Guests read a screen on top of the robot, and sometimes lean on it. This part closes the cabin, holds the screen and carries the stop button.

Heights are from the roof plate; y is rearward from the middle.

- M4 threads in the roof at (±110, -200) and (±165, 170).
- Side and rear panels end 3.5 mm up. The cabin is 410 × 480 mm in plan.
- The front door's top edge is 25 mm up out to x = ±174, and falls to 3.5 mm at ±194. The door slides down, baring what lies behind it.
- Door gearboxes reach 40 mm up, between y = -140 and -25.
- Screen: glass 246 × 166 × 1.2 mm; module 229 × 149 mm, 9 mm deep in all.
- Stop and release buttons: 16 mm panel holes, bodies 28 mm deep.
- Plugs over the cap's screws: 11.5 mm, flush.
- 250 N downward near a side edge.
- Spilled drinks must run off.
- 2,000 a year.

A screen set into a flat lid 47 mm up would have its underside at 38 mm, in the gearboxes. So the cap has a hump, 69 mm high at its peak and falling 2.5° toward the front. The screen's glass lies flush in it.

It is ABS with 3 mm walls, injection moulded. Hump, button bay and screw wells all open along one pull, so the mould needs no slides.

The buttons stand in a bay at the rear, 42 mm up. It is open to the rear and drains there. Beneath its 3 mm floor the 28 mm bodies keep 14 mm to the roof.

Four wells reach down to the roof's threads. A plug closes the mouth of each, so that spills run off over it. The rim ends 0.5 mm above the panels, so a leaning guest bends it by that much and then bears on them too.

The front edge is notched round the door with 1 mm of gap, and 1.4 mm along the door's slopes. Behind it a thin valance hides the inside when the door is down.

The part in CadQuery (millimetres):

```python
"""Top cap. Here z is from the ground: the top of the roof plate is z = 908."""

import math
import cadquery as cq

HALF_W, HALF_D, CORNER_R, SIDE_R, END_R = 210, 245, 80, 2400, 1500
WALL = 3
THIN_WALL = 2.5
CABIN_INSET = 5
JAMB_Y = -160
PANEL_Z, PANEL_H = 595.5, 632
UPPER_DOOR_Z = 568
UPPER_DOOR_TOP = 933
BROW_X = (174, 194)  # where the upper door's top edge steps down to the sides
CAP_Z, CAP_TOP, HEIGHT = 912, 955, 978
HUMP_W, HUMP_Y, HUMP_R, HUMP_FLANK, HUMP_PEAK_Y, HUMP_SLOPE, HUMP_TAIL_SLOPE = 286, (-165, 226), 50, 36, 110, 2.5, 9
SCREEN_Y = -30
SCREEN_GLASS = (246, 166)
SCREEN_MODULE = (229, 149)
GLASS_T = 1.2
RECESS_Y, RECESS_Z, RECESS_W, RECESS_ROOM, RECESS_PITCH, SWITCH_D = 186, 950, 150, 35, 46, 16
CAP_SCREWS = [(s * x, y) for x, y in ((110, -200), (165, 170)) for s in (-1, 1)]
PLATE_T = 3
ROOF_Z = 905
ROOF_INSET = 13
ROOF_TOP = ROOF_Z + PLATE_T
CLEAR = {3: 3.4, 4: 4.5, 5: 5.5, 6: 6.6, 8: 9}
FAR = 1000


def tan(degrees):
    return math.tan(math.radians(degrees))


def drafted(points, z, d, length, draft):
    """Round bosses that rise from each point, and grow by their draft."""
    cone = cq.Solid.makeCone(d / 2, d / 2 + length * tan(draft), length)
    return cq.Workplane(origin=(0, 0, z)).pushPoints(points).eachpoint(cone, useLocalCoordinates=True)


def outline(points):
    """A polygon."""
    return cq.Sketch().polygon([*points, points[0]])


def mirrored(points):
    """The right half of an outline, and its left half."""
    return [*points, *[(-x, y) for x, y in reversed(points)]]


def oblong(width, length, radius):
    return cq.Sketch().rect(width, length).vertices().fillet(radius).reset()


def plan(z, inset):
    """The robot's plan: four bowed sides and four round corners."""
    side, end = cq.Vector(HALF_W - SIDE_R, 0), cq.Vector(0, HALF_D - END_R)
    a, b, apart = SIDE_R - CORNER_R, END_R - CORNER_R, (end - side).Length
    along, way = (a * a - b * b + apart * apart) / (2 * apart), (end - side).normalized()
    centre = side + way * along + cq.Vector(0, 0, 1).cross(way) * math.sqrt(a * a - along * along)
    p, q = (centre + (centre - c).normalized() * (CORNER_R - inset) for c in (side, end))
    return (
        cq.Workplane(origin=(0, 0, z))
        .moveTo(p.x, -p.y)
        .threePointArc((HALF_W - inset, 0), (p.x, p.y))
        .tangentArcPoint((q.x, q.y), relative=False)
        .threePointArc((0, HALF_D - inset), (-q.x, q.y))
        .tangentArcPoint((-p.x, p.y), relative=False)
        .threePointArc((inset - HALF_W, 0), (-p.x, -p.y))
        .tangentArcPoint((-q.x, -q.y), relative=False)
        .threePointArc((0, inset - HALF_D), (q.x, -q.y))
        .tangentArcPoint((p.x, -p.y), relative=False)
        .close()
        .val()
    )


def band(*levels):
    """A solid through the plan at each (height, inset)."""
    return cq.Workplane(obj=cq.Solid.makeLoft([plan(z, inset) for z, inset in levels], True))


def tapered(origin, width, length, radius, height, draft):
    """A round-cornered block on a level plane, which grows by its draft as it rises."""
    grow = height * tan(draft)
    top = oblong(width + 2 * grow, length + 2 * grow, radius + grow)
    return (
        cq.Workplane(origin=origin)
        .placeSketch(oblong(width, length, radius), top.moved(cq.Location((0, 0, height))))
        .loft(ruled=True)
    )


def brow(gap):
    """Seen from the front: the upper door, or with a gap its notch in the cap."""
    side = PANEL_Z + PANEL_H / 2 + gap
    half = [(FAR, UPPER_DOOR_Z), (FAR, side), (BROW_X[1] + gap, side), (BROW_X[0] + gap, UPPER_DOOR_TOP + gap)]
    face = outline(mirrored(half)).vertices(">Y").fillet(12).reset()
    return cq.Workplane("XZ", origin=(0, JAMB_Y - 1, 0)).placeSketch(face).extrude(100)


HUMP_TOP = cq.Plane(origin=(0, HUMP_PEAK_Y, HEIGHT), xDir=(1, 0, 0), normal=(0, -tan(HUMP_SLOPE), 1))


def screen_block(width, length, radius, offset, rise):
    """A block on the screen's plane, with upright sides."""
    origin = HUMP_TOP.toWorldCoords((0, SCREEN_Y - HUMP_PEAK_Y, offset))
    plane = cq.Plane(origin=origin, xDir=(1, 0, 0), normal=HUMP_TOP.zDir)
    face = oblong(width, length, radius).faces().val().moved(plane.location)
    return cq.Workplane(obj=cq.Solid.extrudeLinear(face, cq.Vector(0, 0, rise)))


def cap_body(wall):
    """The cap as a solid, so far under its skin: rim, hump for the screen, and a bay for the stop button, which drains to the rear."""
    top, grow = CAP_TOP - wall, 10 * tan(HUMP_FLANK) - wall * tan(45 - HUMP_FLANK / 2)
    peak = (HUMP_PEAK_Y, HEIGHT - wall)
    crown = outline([(-300, 900), (300, 900), (300, peak[1] - (300 - peak[0]) * tan(HUMP_TAIL_SLOPE)), peak, (-300, peak[1] - (300 + peak[0]) * tan(HUMP_SLOPE))])
    crown = crown.vertices(">Y").fillet(300 - wall).reset()

    hump = tapered((0, sum(HUMP_Y) / 2, top - 10), HUMP_W + 2 * grow, HUMP_Y[1] - HUMP_Y[0] + 2 * grow, HUMP_R + grow, 40, -HUMP_FLANK)
    hump = hump.intersect(cq.Workplane("YZ").placeSketch(crown).extrude(HALF_W, both=True))
    crest = [face for face in hump.faces().vals() if face.normalAt().z > 0.9]
    edges = [edge for face in crest for edge in face.Edges()]
    rim = [edge for edge in edges if sum(edge.isSame(other) for other in edges) == 1]
    hump = hump.newObject(rim).fillet(7 - wall)
    hump = hump.cut(cq.Workplane().box(2 * FAR, 2 * FAR, top - 1, centered=(True, True, False)))

    return (
        band((CAP_Z - 5 * wall, CABIN_INSET + wall), (top, CABIN_INSET + wall + 0.7))
        .faces(">Z")
        .edges()
        .fillet(4 - wall)
        .union(hump)
        .cut(tapered((0, HALF_D, RECESS_Z - wall), RECESS_W + 2 * wall, 2 * (HALF_D - RECESS_Y + RECESS_ROOM + wall), 12 + wall, 50, 3))
    )


# hides the space under the cap while the door is down
valance = (
    band((ROOF_TOP + 1, ROOF_INSET + 0.5), (CAP_TOP - 1, ROOF_INSET))
    .cut(band((ROOF_TOP, ROOF_INSET + 2), (CAP_TOP, ROOF_INSET + 2.5)))
    .cut(
        cq.Workplane("YZ")
        .polyline([(JAMB_Y - 1, ROOF_TOP), (FAR, ROOF_TOP), (FAR, CAP_TOP), (JAMB_Y, CAP_TOP)])
        .close()
        .extrude(HALF_W, both=True)
    )
)

cap = cap_body(0).cut(cap_body(WALL)).cut(brow(1)).union(valance)

# Screw wells
cap = (
    cap.union(drafted(CAP_SCREWS, ROOF_TOP, 10 + 4, CAP_TOP - 1 - ROOF_TOP, 1))
    .cut(drafted(CAP_SCREWS, ROOF_TOP + THIN_WALL, 10, 60, 1))
    .cut(cq.Workplane(origin=(0, 0, ROOF_TOP)).pushPoints(CAP_SCREWS).circle(CLEAR[4] / 2).extrude(THIN_WALL))
)

# Screen
cap = cap.cut(screen_block(*(v + 0.6 for v in SCREEN_GLASS), 8.3, -GLASS_T, 10))
cap = cap.cut(screen_block(*(v + 2 for v in SCREEN_MODULE), 2, 0, -10))

# Switches
cap = cap.cut(
    cq.Workplane(origin=(0, RECESS_Y, RECESS_Z))
    .pushPoints([(0, 0), (RECESS_PITCH, 0)])
    .circle((SWITCH_D + 0.2) / 2)
    .extrude(-WALL)
)

result = cap
```
